This link joins a robot's upper arm to its forearm. Origin: elbow axis, mid-width; x right, y rear, z up.
- It swings between cheeks 130 mm apart. Behind the axis it stays within 103 mm of it.
- Right: reducer ring Ø110 seated at x = 46, twelve M4 on Ø102.
- Left: bearing carrier Ø84 seated at x = −55, six M4 on Ø71.
- Front, on an axis at z = 45: reducer hub Ø75 seated at y = −70, sixteen M3 on Ø62; seal Ø100 × 5 with its mouth near y = −104.
- Inside: motor plate on pads at y = −20, M4 at (±32, 68) and (±15, −49) in x, z. The motor enters from outside.
- M8 stop buffers on both sides, 88 mm from the axis, 65° forward of upright.
- Rear: cover on a flat face 63 mm from the axis, its top leaning 10° forward; four M4 at x = ±50, 64 mm below and 42 mm above the face's nearest point to the axis.
- Peak torque 157 N m; 1 kN m sideways in a crash.
- Dust and splashes; 300 yearly.

Two crossing drives share this link, so I shape it as two crossing tubes: a barrel 136 mm across and 124 wide, which leaves 3 mm to each cheek, and a nose in front. A 12 mm blend joins them.

The inside is one hollow, which calls for a sand core; at 300 a year A356 in T6 fits. Walls are about 5.5 mm, thicker at the seats. A casting can tear or crack at a sharp inside corner, so the hollow has a radius of 2 mm at both ends of the barrel and where the nose meets its web. The other corners, at the rear lip, bosses and ribs, are drawn sharp; the foundry must give them the same radius. The groove between the right seat's boss and the barrel, drawn 2.5 mm wide and 20 mm deep, is too narrow for a sand core; the foundry must fill it with metal. Behind the front seat the nose is about 112 mm outside and 99 inside, so the 1 kN m blow gives roughly 19 MPa.

The front reducer bolts to an 8 mm web with a 48 mm hole in its middle, and the seal sits ahead of it. The rear is cut off at a 10° tilt and left open 84 mm wide, for the motor and for hands; a cover closes it.

Both elbow seats are finished in one set-up, as the two bearings must share an axis. Ribs to the buffer bosses carry the stop loads into the barrel.

CAD program (CadQuery, mm):

```python
"""Elbow housing."""

import math
import cadquery as cq

FOREARM_OFFSET = 45
J4_CENTRE = (0, FOREARM_OFFSET)
STOCK, DRAFT = 2, 1.05  # machining stock and draft of the sand castings
CORE_RADIUS = 2  # at the barrel's ends and the nose's web; the foundry rounds the other cored corners, which are drawn sharp
LEAD = 0.5  # lead-in chamfer
PITCH = {3: 0.5, 4: 0.7, 5: 0.8, 6: 1, 8: 1.25, 12: 1.75}
CLEARANCE = {3: 3.4, 4: 4.5, 5: 5.5, 6: 6.6, 8: 9}
DRILL_POINT = 140
MARK = 3  # width of the zero marks: a gauge drops into the notch or hole on both sides of a joint when that axis is at zero
SIZE_25 = {"outer": 110, "circle": 102, "count": 12, "screw": 4, "width": 26}
SIZE_20 = {"outer": 90, "hub": 75, "hub_circle": 62, "hub_count": 16, "rise": 17}
PILOT_DEPTH = 3
J4_SEAL = {"outside": 100, "width": 5}
J4_BELT_SPAN = 57.5
PLATE = 5
BUFFER, BUFFER_SCREW = (8.4, 22, 15), 8  # bore, outside and length
J3_BUFFER = (88, -65)
CHEEK_R = 70
J3_RING_FACE = 72
J3_MARK = 55
BARREL_R, BARREL_HALF, NOSE_R, NOSE_FRONT, NOSE_BLEND, ELBOW_WALL = 68, 62, 57, -104, 12, 5.5
ELBOW_SWING, BACK_TILT, BACK_DISTANCE = 101, 10, 63
BACK_OPENING, BACK_CORNER = [(-42, -70.5), (42, -70.5), (42, 60), (33, 70.5), (-33, 70.5), (-42, 60)], 9
BACK_SCREWS = [(x, v) for x in (-50, 50) for v in (-64, 42)]
J3_TRUNNION_SEAT = -55
J3_TRUNNION_FLANGE = 84
J3_TRUNNION_CIRCLE = 71
J4_RING_FACE, J4_WEB, J4_MOTOR_FACE = -87, 8, -15
J4_HUB_FACE, J4_MOTOR_Z = J4_RING_FACE + SIZE_20["rise"], FOREARM_OFFSET - J4_BELT_SPAN
J4_PLATE_SCREWS = [(-32, 80.5), (32, 80.5), (-15, -36.5), (15, -36.5)]  # from the motor's axis
J3_SEAT = J3_RING_FACE - SIZE_25["width"]
J4_PAD_FACE = J4_MOTOR_FACE - PLATE
J4_WEB_LAND = 70


def polar(r, angle):
    return r * math.cos(math.radians(angle)), r * math.sin(math.radians(angle))


def wrap(plane, circles):
    """The outline drawn round circles (u, v, r), anticlockwise."""
    runs = []
    for (u0, v0, r0), (u1, v1, r1) in zip(circles, circles[1:] + circles[:1]):
        heading = math.atan2(v1 - v0, u1 - u0) + math.asin((r0 - r1) / math.hypot(u1 - u0, v1 - v0))
        right = math.sin(heading), -math.cos(heading)
        runs.append(((u0 + right[0] * r0, v0 + right[1] * r0), (u1 + right[0] * r1, v1 + right[1] * r1)))
    outline = plane.moveTo(*runs[0][0])
    for (_, b), (c, _) in zip(runs, runs[1:] + runs[:1]):
        outline = outline.lineTo(*b)
        if math.dist(b, c) > 1e-6:
            outline = outline.tangentArcPoint(c, relative=False)
    return outline.close()


def rod(axis, d, a, b, at=(0, 0)):
    """A cylinder along X or Y, from level a to level b."""
    u, v = at
    origin, way = {"X": ((a, u, v), (1, 0, 0)), "Y": ((u, a, v), (0, 1, 0))}[axis]
    return cq.Workplane(cq.Plane(origin, (0, 0, 1), way)).circle(d / 2).extrude(b - a)


def tapped(plane, points, size, depth):
    """Blind tapped holes, with the pilot hole below the thread."""
    r, small, deep = size / 2, (size - PITCH[size]) / 2, depth + 2 * PITCH[size]
    tip = deep + small / math.tan(math.radians(DRILL_POINT / 2))
    tool = (
        cq.Workplane("XZ")
        .polyline([(0, 0), (r, 0), (r, -depth), (small, -depth), (small, -deep), (0, -tip)])
        .close()
        .revolve(360, (0, 0, 0), (0, 1, 0))
        .val()
    )
    return cq.Workplane(plane).pushPoints(points).eachpoint(lambda place: tool.moved(place), True)


tilt = math.radians(BACK_TILT)
BACK_FACE = cq.Plane(
    (0, BACK_DISTANCE * math.cos(tilt), BACK_DISTANCE * math.sin(tilt)),
    (-1, 0, 0),
    (0, math.cos(tilt), math.sin(tilt)),
)
BUFFER_Y, BUFFER_Z = polar(J3_BUFFER[0], 90 - J3_BUFFER[1])


def beyond_back(level):
    """All that lies beyond a level above the back face."""
    return cq.Workplane(BACK_FACE).workplane(offset=level).rect(400, 400).extrude(200)


def elbow_blank():
    wide = BARREL_HALF + 2 * STOCK
    lean, start = math.tan(math.radians(DRAFT)), -BARREL_R - 20
    barrel = cq.Workplane("YZ").workplane(offset=-2 * BARREL_HALF).circle(BARREL_R).extrude(4 * BARREL_HALF)
    nose = (
        cq.Workplane(cq.Plane((0, 0, FOREARM_OFFSET), (0, 0, 1), (1, 0, 0)))
        .polyline([(0, start), (NOSE_R - start * lean, start), (NOSE_R + NOSE_FRONT * lean, -NOSE_FRONT), (0, -NOSE_FRONT)])
        .close()
        .revolve(360, (0, 0, 0), (0, 1, 0))
    )
    rib = wrap(
        cq.Workplane("YZ").workplane(offset=-wide - 1),
        [(BUFFER_Y, BUFFER_Z, BUFFER[1] / 2 - 1), (0, BUFFER_Z, BUFFER[1] / 2 + 1)],
    ).extrude(2 * wide + 2)
    front = (
        barrel.union(nose)
        .edges("%BSPLINE")
        .fillet(NOSE_BLEND)
        .union(rib)
        .intersect(cq.Workplane("XY").box(2 * wide, 200, 400).translate((0, -100, 0)))
    )
    # the rear narrows from the parting face
    parting = front.faces(">Y").val().outerWire()
    rear = cq.Solid.makeLoft([parting, parting.scale(0.975).moved(cq.Location((0, 85, 0)))], True)
    rear = (
        cq.Workplane(obj=rear)
        .cut(beyond_back(0))
        .intersect(rod("X", 2 * ELBOW_SWING + 1.6, -99, 99))
    )
    return front.union(rear).intersect(cq.Workplane("XY").box(2 * BARREL_HALF, 400, 400))


def elbow_room():
    wall, half = ELBOW_WALL, BARREL_HALF - ELBOW_WALL
    web = J4_HUB_FACE + J4_WEB + STOCK
    barrel = (
        wrap(
            cq.Workplane("YZ").workplane(offset=-half),
            [(0, 0, BARREL_R - wall), (90, wall + 2.5 - BARREL_R, 0), (90, BARREL_R - wall - 2.5, 0)],
        )
        .extrude(2 * half)
        .faces("<X or >X")
        .edges()
        .fillet(CORE_RADIUS)
    )
    nose = (
        rod("Y", 2 * (NOSE_R - wall - 2), web, 90, J4_CENTRE)
        .faces("<Y")
        .edges()
        .fillet(CORE_RADIUS)
        .intersect(
            rod("X", 2 * (ELBOW_SWING - wall), -99, 99).union(rod("Y", 2 * NOSE_R, NOSE_FRONT, -wall, J4_CENTRE))
        )
    )
    opening = (
        cq.Workplane(BACK_FACE)
        .workplane(offset=-9)
        .placeSketch(cq.Sketch().polygon([*BACK_OPENING, BACK_OPENING[0]]).vertices().fillet(BACK_CORNER))
        .extrude(9 + STOCK)
    )
    room = (
        barrel.union(nose)
        .cut(beyond_back(-8))
        .cut(rod("Y", 2 * NOSE_R, NOSE_FRONT, web, J4_CENTRE))
        .union(opening)
        .cut(rod("X", SIZE_25["outer"] + 10, J3_SEAT - 9.5, BARREL_HALF))
        .cut(rod("X", J3_TRUNNION_FLANGE + 10, -BARREL_HALF, J3_TRUNNION_SEAT + 8))
    )
    # pads for the motor plate, each on a root that reaches the wall
    y = J4_PAD_FACE
    for x, v in J4_PLATE_SCREWS:
        z = J4_MOTOR_Z + v
        root = (1.4 * x, FOREARM_OFFSET + 1.4 * (z - FOREARM_OFFSET)) if z > 0 else (x, -BARREL_R)
        pad = wrap(cq.Workplane("XZ", origin=(0, y - 13, 0)), [(x, z, 5), (*root, 7)]).extrude(-11)
        room = room.cut(pad).cut(rod("Y", 9.5, y - 3, y, (x, z)))
    return room


# J3: the trunnion's pilot, the passage and the reducer's seat, as (x, r)
trunnion_r, unit_r = J3_TRUNNION_FLANGE / 2, SIZE_25["outer"] / 2
j3_bore = (
    cq.Workplane("XY")
    .polyline([
        (-BARREL_HALF, 0),
        (-BARREL_HALF, trunnion_r + LEAD),
        (-BARREL_HALF + LEAD, trunnion_r),
        (J3_TRUNNION_SEAT, trunnion_r),
        (J3_TRUNNION_SEAT, 30),
        (0, 30),
        (0, 44),
        (J3_SEAT, 44),
        (J3_SEAT, unit_r),
        (BARREL_HALF - LEAD, unit_r),
        (BARREL_HALF, unit_r + LEAD),
        (BARREL_HALF, 0),
    ])
    .close()
    .revolve(360, (0, 0, 0), (1, 0, 0))
)

# J4: the seal's seat, room for the reducer, the hub's pilot and the web's bore and land, as (r, y)
seal_r, ring_r, hub_r = J4_SEAL["outside"] / 2, (SIZE_20["outer"] + 3) / 2, SIZE_20["hub"] / 2
seal_floor, pilot_mouth = NOSE_FRONT + J4_SEAL["width"] + 1, J4_HUB_FACE - PILOT_DEPTH
web_back = J4_HUB_FACE + J4_WEB
j4_bore = (
    cq.Workplane("XY", origin=(0, 0, FOREARM_OFFSET))
    .polyline([
        (0, NOSE_FRONT),
        (seal_r + LEAD, NOSE_FRONT),
        (seal_r, NOSE_FRONT + LEAD),
        (seal_r, seal_floor),
        (ring_r, seal_floor),
        (ring_r, J4_RING_FACE + 4.5),
        (hub_r + 1.5, J4_RING_FACE + 4.5),
        (hub_r + 1.5, pilot_mouth),
        (hub_r + LEAD, pilot_mouth),
        (hub_r, pilot_mouth + LEAD),
        (hub_r, J4_HUB_FACE),
        (24, J4_HUB_FACE),
        (24, web_back),
        (J4_WEB_LAND / 2, web_back),
        (J4_WEB_LAND / 2, web_back + STOCK + 1),
        (0, web_back + STOCK + 1),
    ])
    .close()
    .revolve(360, (0, 0, 0), (0, 1, 0))
)

elbow = elbow_blank().cut(elbow_room()).cut(j3_bore).cut(j4_bore)

# screw holes of the J3 reducer, the J3 trunnion, the J4 hub and the back cover
elbow = (
    elbow.cut(
        cq.Workplane("YZ", origin=(J3_SEAT, 0, 0))
        .polarArray(SIZE_25["circle"] / 2, 180 / SIZE_25["count"], 360, SIZE_25["count"])
        .circle(SIZE_25["screw"] / 2)
        .extrude(-9.5)
    )
    .cut(
        cq.Workplane("YZ", origin=(J3_TRUNNION_SEAT, 0, 0))
        .polarArray(J3_TRUNNION_CIRCLE / 2, 0, 360, 6)
        .circle(4 / 2)
        .extrude(8)
    )
    .cut(
        cq.Workplane("XZ", origin=(0, J4_HUB_FACE, FOREARM_OFFSET))
        .polarArray(SIZE_20["hub_circle"] / 2, 180 / SIZE_20["hub_count"], 360, SIZE_20["hub_count"])
        .circle(CLEARANCE[3] / 2)
        .extrude(-J4_WEB)
    )
    .cut(cq.Workplane(BACK_FACE).pushPoints(BACK_SCREWS).circle(4 / 2).extrude(-8))
)

# blind threads of the motor plate and of the buffers on the right and the left
elbow = elbow.cut(tapped(cq.Plane((0, J4_PAD_FACE, J4_MOTOR_Z), (-1, 0, 0), (0, 1, 0)), J4_PLATE_SCREWS, 4, 9))
for side in (1, -1):
    place = cq.Plane((side * BARREL_HALF, BUFFER_Y, BUFFER_Z), (0, 1, 0), (side, 0, 0))
    elbow = elbow.cut(tapped(place, [(0, 0)], BUFFER_SCREW, 12))

# zero marks: notches that a cutter makes from one radius to another
elbow = elbow.cut(
    cq.Workplane("YZ", origin=(BARREL_HALF, 0, 0))
    .pushPoints([polar(CHEEK_R + 1.5, J3_MARK)])
    .slot2D(9 + MARK, MARK, J3_MARK)
    .extrude(-1)
).cut(
    cq.Workplane("XZ", origin=(0, NOSE_FRONT, FOREARM_OFFSET))
    .pushPoints([(-(NOSE_R + (MARK - 2.5) / 2), 0)])
    .slot2D(MARK + 2.5 + MARK, MARK)
    .extrude(-3)
)

result = elbow
```
